A sprung column under a cart pushes up against this cover, which also closes the lift drive. From the column's axis (x forward) and the cart rails' underside, the spring's 26 mm seat presses at x 0, y 0, 55 mm up, with up to 1,125 N; a 4.8 mm pilot on it wants centring. A lift block with its shims ends at that same height and takes two M8 screws at x -67, y ±27.5. Feet rest level with the rails' underside on four M6 at x -74 and -19, y ±82, between rails 200 mm apart. Nothing may rise more than 80 mm. Switches and their leads inside reach y ±56. Fitters must measure down to a collar 35 mm behind the axis, and two wire loops of 3 mm for tying cables go at x 10, y ±10. We build 300 a year for dry indoor use.

The spring's force has to go from the axis into the block and the feet, so the cover is a stiff hat of 5 mm S355MC, cut by laser and bent four times. The inside radius is 5 mm, at which plain S355 may crack. It is 128 mm wide outside and 118 mm inside, which clears the leads. The top stands 60 mm above the rails' underside and leaves room for the M8 heads under the 80 mm limit. The feet end at y ±93, 7 mm short of the rails.

The side walls stop 10 mm behind the axis. From there the top runs on as a round nose, 82 mm wide, over the spring. At its root the bending stress is 1,125 x 10 / (82 x 5² / 6) = 33 MPa. The top is stressed more where it carries the force across to the side walls: reckoned roughly as a strip 50 mm wide that rests freely on them, it bears 1,125 x 118 / 4 / (50 x 5² / 6) = 159 MPa, less than half of the steel's 355 MPa.

A 5 mm hole centres the seat's pilot. It is plugged during coating, for 0.08 mm of powder on its wall would leave only 4.84 mm. A 10 mm hole at x -35 lets a depth gauge reach the collar. Four 3.1 mm holes take the wire loops, which are welded in before powder coating. They are welded from above only, and the underside stays flush, for the spring's seat bears under two of these holes.

The part in CadQuery (millimetres):

```python
"""Cover. z is the height above the floor, and the rails' underside is at 213; x and y are from the column's axis."""

import cadquery as cq

CLEAR = {3: 3.4, 4: 4.5, 5: 5.5, 6: 6.6, 8: 9}
UPPER_PILOT_HOLE = 5
SHEET_T, SHEET_R = 5, 5
SHEET_CORNER, NOSE_CORNER = 5, 3
WING_Z = 213
COVER_Z = 273
PLATE_FRONT = -10
COVER_BACK, COVER_Y, FOOT_Y, COVER_NOSE_R = -82, 64, 93, 41
FOOT_SCREW_X, FOOT_SCREW_Y = (-74, -19), 82
BLOCK_SCREW_X, BLOCK_SCREW_Y = -67, 27.5
GAUGE_HOLE_X, GAUGE_HOLE_D = -35, 10  # a depth gauge through it reads the ride height off the collar; shims under the cart's rails correct it
LOOP_X, LOOP_Y = 10, 10
LOOP_SPAN = 12.5
LOOP_HOLE = 3.1

FOOT_SCREWS = [(x, s * FOOT_SCREW_Y) for x in FOOT_SCREW_X for s in (-1, 1)]
BLOCK_SCREWS = [(BLOCK_SCREW_X, s * BLOCK_SCREW_Y) for s in (-1, 1)]
LOOP_HOLES = [(LOOP_X + i * LOOP_SPAN / 2, j * LOOP_Y) for i in (-1, 1) for j in (-1, 1)]


def hat(inner, top, brim, reach):
    """Channel with two brims: inside half width, upper face of its middle, upper face of its brims, half width in all."""
    outer = inner + SHEET_T
    side = [(outer, top), (outer, brim), (reach, brim), (reach, brim - SHEET_T), (inner, brim - SHEET_T), (inner, top - SHEET_T)]
    inside_bends = cq.selectors.BoxSelector((-1, -outer - 1, brim - 1), (1, outer + 1, top - SHEET_T + 1))
    brim_bends = cq.selectors.BoxSelector((-1, -inner - 1, brim - SHEET_T - 1), (1, inner + 1, brim - SHEET_T + 1))
    return (
        cq.Workplane("YZ")
        .polyline([*side, *((-y, z) for y, z in reversed(side))])
        .close()
        .extrude(-COVER_BACK, both=True)
        .edges("|X").edges(inside_bends).fillet(SHEET_R)
        .edges("|X and >Z").fillet(SHEET_R + SHEET_T)
        .edges("|X").edges(brim_bends).fillet(SHEET_R + SHEET_T)
    )


cover_plan = (
    cq.Workplane("XY")
    .moveTo(0, -COVER_NOSE_R)
    .threePointArc((COVER_NOSE_R, 0), (0, COVER_NOSE_R))
    .lineTo(PLATE_FRONT, COVER_NOSE_R)
    .lineTo(PLATE_FRONT, FOOT_Y)
    .lineTo(COVER_BACK, FOOT_Y)
    .lineTo(COVER_BACK, -FOOT_Y)
    .lineTo(PLATE_FRONT, -FOOT_Y)
    .lineTo(PLATE_FRONT, -COVER_NOSE_R)
    .close()
    .extrude(COVER_Z)
    .edges("|Z and (<Y or >Y)").fillet(SHEET_CORNER)
    .edges("|Z")
    .edges(cq.selectors.BoxSelector((PLATE_FRONT - 1, -COVER_NOSE_R - 1, 0), (PLATE_FRONT + 1, COVER_NOSE_R + 1, COVER_Z)))
    .fillet(NOSE_CORNER)
)

cover = (
    hat(COVER_Y - SHEET_T, COVER_Z, WING_Z + SHEET_T, FOOT_Y)
    .intersect(cover_plan)
    .copyWorkplane(cq.Workplane("XY", origin=(0, 0, COVER_Z)))
    .pushPoints(FOOT_SCREWS).hole(CLEAR[6])
    .pushPoints(BLOCK_SCREWS).hole(CLEAR[8])
    .pushPoints([(GAUGE_HOLE_X, 0)]).hole(GAUGE_HOLE_D)
    .pushPoints([(0, 0)]).hole(UPPER_PILOT_HOLE)
    .pushPoints(LOOP_HOLES).hole(LOOP_HOLE)
)

result = cover
```
